A technician must get fingers to the fuses and the battery plug of a service robot without dismantling its base. The opening for this is in the upright back wall of a black plastic housing. Please design its lid; we build 60 robots a year.

Measure from the centre of the opening, on the wall's outer face. The opening is 80 wide and 68 high, with 6 mm corners. M3 threaded inserts sit flush with the face, 41 above and 41 below the centre. The wall is flat for 48 to either side and 50 upwards, then it rounds off.

The lid should find its own place, keep out dust, and survive a knock from a shoe or a vacuum cleaner. It carries no other load.

The lid has to cover the opening and both inserts, and still lie on the flat part of the wall. A plate of 92 x 96 mm does that: it ends 2 mm inside the flat at the sides and at the top, and laps the opening by 6 mm at each side.

At 60 a year a mould makes no sense, so it is sintered in PA12 and dyed black, which leaves no paint to chip. The plate is 2.5 mm thick.

A rim 2 mm deep and 2.2 mm thick stands on the back. It enters the opening with 0.3 mm to spare all round, so the lid centres itself before the screws go in, and dust has no straight way through. It also stiffens the plate between the screws.

Two 3.4 mm holes take M3 screws. They lie outside the rim, so the rim runs unbroken.

The part in FreeCAD (millimetres):

```python
"""Service hatch. It lets a hand reach the fuses and the battery's plug.
The centre of the opening, on the wall's outer face, is at (0, 150, 230); +y points out of the wall, z up."""

import FreeCAD as App
import Part
from FreeCAD import Vector

REAR = Vector(0, 1, 0)
WALL = 2.5  # shells
CLEAR = {2: 2.2, 3: 3.4, 4: 4.5, 5: 5.5, 6: 6.6, 8: 9}  # ISO 273
HOUSING_Y = (-140, 150)
HATCH, HATCH_Z, HATCH_BOLTS = (80, 68), 230, (-41, 41)


def prism(w, h, r, y0, y1):
    """A block from y0 to y1 around the hatch's centre, w and h to each side, its corners rounded."""
    box = Part.makeBox(2 * w, y1 - y0, 2 * h, Vector(-w, y0, HATCH_Z - h))
    return box.makeFillet(r, [e for e in box.Edges if e.BoundBox.YLength > 1])


def clear(m, at, way, depth):
    """A clearance hole."""
    return Part.makeCylinder(CLEAR[m] / 2, depth, at, way)


def hatch_outline(margin, y0, y1):
    w, h = HATCH[0] / 2 + margin, HATCH[1] / 2 + margin
    return prism(w, h, 6, HOUSING_Y[1] + y0, HOUSING_Y[1] + y1)


w, h = HATCH[0] / 2 + 6, HATCH_BOLTS[1] + 7
p = prism(w, h, 10, HOUSING_Y[1], HOUSING_Y[1] + WALL)
p = p.fuse(hatch_outline(-0.3, -2, 0).cut(hatch_outline(-2.5, -2, 0))).removeSplitter()
p = p.cut([clear(3, Vector(0, HOUSING_Y[1], HATCH_Z + z), REAR, WALL) for z in HATCH_BOLTS])

result = p
Part.show(result)
```
